The bottom pivot of a valve disc carries half the disc's thrust, 1.24 kN, and turns with the disc through 90 degrees. Distances run outward from the pipe's axis: the disc's socket, 10 × 9 mm, opens at 19 mm and is 8 deep; a rubber liner with a 13.2 mm hole ends at 25; a bush of 14.0 mm bore lies from 27 to 43 and must also house an O-ring of 11.2 × 1.8 mm; and a screw plug closes the bore from 50 to the body's end at 66. When the liner is changed, a fitter must get the pivot out with hand tools from the plug's end, where nothing stands out to grip. Yearly need: 10,000, in damp surroundings.

The pivot is turned from tempered 420 stainless bar, with its journal ground to 13.93 mm for 0.07 mm of play in the bush. It ends at 49.7 mm, so 0.3 mm of end play remains against the plug.

Its tang measures 9.9 × 8.9 mm and stays 0.3 mm short of the socket's floor. The tang is 12.6 mm over its corners and passes the liner's hole freely; a 1.5 mm cone behind it spreads the rubber to the journal. The O-ring's groove is at 36 mm, inside the bush.

For removal, the outer end has an M6 thread 12 mm deep. An M6 screw at least 30 mm long draws the pivot out, and also turns it on assembly until the tang finds its socket.

With the thrust at the middle of the socket, 12 mm from the bush, bending in the O-ring's groove, which the thread's 5 mm core hole reaches, is at most about 1240 × 12 / 132 = 113 MPa.

The part in CadQuery (millimetres):

```python
"""Lower stem."""

import cadquery as cq

FOOT = 66
PLUG_L = 12
PLUG_HEAD = 4
HUB_END = 19
SOCKET_L, SOCKET_W = 10, 9  # oblong, so that a stem enters only in line with the disc
LOWER_SOCKET = 8
STEM_D, PLAY = 14, 0.07
TANG_D, TANG_PLAY, TANG_CHAMFER, CONE_L = 12.6, 0.1, 2, 1.5  # the tang passes the liner freely, and a cone opens the rubber
END_PLAY, STEM_CHAMFER = 0.3, 1.5
PULLER_D, PULLER_PITCH = 6, 1  # an M6 screw draws the lower stem out
PULLER_MOUTH, PULLER_THREAD, PULLER_DRILLED = 6.6, 12, 14.5
ORING_D = 11.2
GROOVE_W = 2.5
SEAL_Z = 36
TANG_Z = HUB_END + END_PLAY
LOWER_STEM_Z = (HUB_END - LOWER_SOCKET + END_PLAY, FOOT - PLUG_HEAD - PLUG_L - END_PLAY)


def make_stem(tip, end, *grooves):
    """A ground stem with a tang for the disc, and grooves (z, root diameter, width)."""
    r, tang = (STEM_D - PLAY) / 2, TANG_D / 2
    stem = (
        cq.Workplane("XZ")
        .polyline([(0, tip), (tang - TANG_CHAMFER, tip), (tang, tip + TANG_CHAMFER), (tang, TANG_Z), (r, TANG_Z + CONE_L),
                   (r, end - STEM_CHAMFER), (r - STEM_CHAMFER, end), (0, end)])
        .close()
        .revolve(360, (0, 0, 0), (0, 1, 0))
    )
    for z, root, width in grooves:
        stem = stem.cut(
            cq.Workplane("XY", origin=(0, 0, z - width / 2)).circle(STEM_D).circle(root / 2).extrude(width)
        )
    return stem.cut(
        cq.Workplane("XY")
        .circle(STEM_D)
        .rect(SOCKET_L - TANG_PLAY, SOCKET_W - TANG_PLAY)
        .extrude(TANG_Z)
    )


stem = (
    make_stem(*LOWER_STEM_Z, (SEAL_Z, ORING_D, GROOVE_W))
    .faces(">Z").workplane(origin=(0, 0, LOWER_STEM_Z[1]))
    .cskHole(PULLER_D, PULLER_MOUTH, 90, PULLER_THREAD)
    .faces(">Z").workplane(origin=(0, 0, LOWER_STEM_Z[1]))
    .hole(PULLER_D - PULLER_PITCH, PULLER_DRILLED)
)

result = stem
```
